Where a servo's flat lead leaves its case, something has to keep out spray and stop a tug from reaching the solder joints. The lead is three 1.2 mm wires side by side, centred 1.05 mm above the joint between the case and its flat bottom cover; it passes a notch in the case's end wall, 5.6 mm wide and 1.9 mm high, open down to that joint. The wall is about 1 mm thick at the notch and curves round inside to a radius of 9 mm, and the circuit board ends 2.9 mm in from its outer face. Outside, the part may stand out 1.5 mm, since the servo is tilted into a tight chassis opening. The yearly need is 20,000, in dust and up to 70 °C.

Nitrile rubber seals by being squeezed, so the neck is 0.25 mm larger than the notch at each side and at the top. The bottom cover traps it when it closes, and no fastener is needed.

A tug on the lead is taken by an inner flange, 0.5 mm wider than the notch on each side and at the top. It is 1.6 mm thick in the middle, and its face follows the curve of the wall, so it bears all along. It ends short of the board.

The passage copies the three wires, with 1.0 mm holes for 1.2 mm wires. That grips each one and leaves smaller gaps in the valleys between them than a plain slot would.

Outside, a nose supports the lead where it bends. It tapers to its end and stands 1.3 mm out from the wall, within the room for tilting. The piece is moulded with its parting line through the wires' plane, and a side core forms the passage.

The part in FreeCAD (millimetres):

```python
"""Grommet, drawn in its place in the servo: x runs out along the lead from the middle of the case, z up from the underside of the bottom cover, so the joint lies at z = 3."""

import math
import FreeCAD as App
import Part
from FreeCAD import Vector

CASE_L = 40.5
CASE_W = 20.2
WALL = 1
DRAFT = 0.6
COVER_Z = 3
SEAM_Z = 14.4
ROOM_L, ROOM_W = CASE_L - 2 * WALL, CASE_W - 2 * WALL
TAPER = 2 * (SEAM_Z - COVER_Z) * math.tan(math.radians(DRAFT))  # by which the case narrows down to the cover
BOARD_Z = 4.7
WIRE_D = 1.2
LEAD_Z = BOARD_Z - WIRE_D / 2 - 0.05  # the lead leaves under the board, so low that the case tilts into a chassis opening of 41 x 21
NOTCH_W, NOTCH_Z, FLANGE, NOSE_L, GROMMET_IN_X = 5.6, 4.9, 0.5, 1.2, 17.4
NECK_SQUEEZE, LEAD_GRIP = 0.25, 0.2  # the grommet is larger than its notch and tighter than the lead


def line(a, b):
    return Part.LineSegment(a, b).toShape()


def arc(a, b, c):
    return Part.Arc(a, b, c).toShape()


def notch(length, grown=0):
    half_w, top = NOTCH_W / 2 + grown, NOTCH_Z + grown
    half_top = half_w - (top - COVER_Z) / math.tan(math.radians(88))
    corners = [(-half_w, COVER_Z), (half_w, COVER_Z), (half_top, top), (-half_top, top)]
    points = [Vector(GROMMET_IN_X, y, z) for y, z in corners]
    body = Part.Face(Part.makePolygon(points + points[:1])).extrude(Vector(length, 0, 0))
    upper = [e for e in body.Edges if e.CenterOfMass.z > top - 0.01 and e.BoundBox.YLength < 0.01]
    return body.makeFillet(FLANGE + grown, upper)


def nose_outline(x, width, height):
    """Rounded rectangle across the lead, standing on the joint."""
    w, r = width / 2, FLANGE
    low, high = COVER_Z, COVER_Z + height
    m = r * (1 - math.sqrt(0.5))

    def p(y, z):
        return Vector(x, y, z)

    return Part.Wire([
        line(p(-w + r, low), p(w - r, low)),
        arc(p(w - r, low), p(w - m, low + m), p(w, low + r)),
        line(p(w, low + r), p(w, high - r)),
        arc(p(w, high - r), p(w - m, high - m), p(w - r, high)),
        line(p(w - r, high), p(-w + r, high)),
        arc(p(-w + r, high), p(-w + m, high - m), p(-w, high - r)),
        line(p(-w, high - r), p(-w, low + r)),
        arc(p(-w, low + r), p(-w + m, low + m), p(-w + r, low)),
    ])


def lead_slot():
    """The grommet's passage, which follows the three wires of the flat lead."""
    r = (WIRE_D - LEAD_GRIP) / 2
    h = WIRE_D / 4
    inner = math.sqrt(r**2 - h**2)  # where the middle wire's circle meets the flats
    outer = WIRE_D - inner

    def p(y, z):
        return Vector(GROMMET_IN_X, y, LEAD_Z + z)

    return Part.Face(Part.Wire([
        arc(p(-outer, -h), p(-WIRE_D - r, 0), p(-outer, h)),
        line(p(-outer, h), p(-inner, h)),
        arc(p(-inner, h), p(0, r), p(inner, h)),
        line(p(inner, h), p(outer, h)),
        arc(p(outer, h), p(WIRE_D + r, 0), p(outer, -h)),
        line(p(outer, -h), p(inner, -h)),
        arc(p(inner, -h), p(0, -r), p(-inner, -h)),
        line(p(-inner, -h), p(-outer, -h)),
    ]))


wall_x = (CASE_L - TAPER) / 2 + 0.1
flange_w, flange_h = NOTCH_W + 2 * FLANGE, NOTCH_Z + FLANGE - COVER_Z

# inner flange, which follows the round end of the room
end_r = ROOM_W / 2 - TAPER
end_x = (ROOM_L - ROOM_W) / 2
side_x = end_x + math.sqrt(end_r**2 - (flange_w / 2) ** 2)
a = Vector(GROMMET_IN_X, -flange_w / 2, COVER_Z)
b = Vector(side_x, -flange_w / 2, COVER_Z)
c = Vector(side_x, flange_w / 2, COVER_Z)
d = Vector(GROMMET_IN_X, flange_w / 2, COVER_Z)
outline = Part.Wire([line(a, b), arc(b, Vector(end_x + end_r, 0, COVER_Z), c), line(c, d), line(d, a)])
flange = Part.Face(outline).extrude(Vector(0, 0, flange_h))

neck = notch(wall_x - GROMMET_IN_X, NECK_SQUEEZE)

nose = Part.makeLoft([
    nose_outline(x, flange_w - 2 * smaller, flange_h - smaller)
    for x, smaller in ((wall_x, 0), (wall_x + NOSE_L, FLANGE))
], True)

grommet = flange.fuse(neck).fuse(nose).removeSplitter()
grommet = grommet.cut(lead_slot().extrude(Vector(wall_x + NOSE_L - GROMMET_IN_X, 0, 0)))

result = grommet
Part.show(result)
```
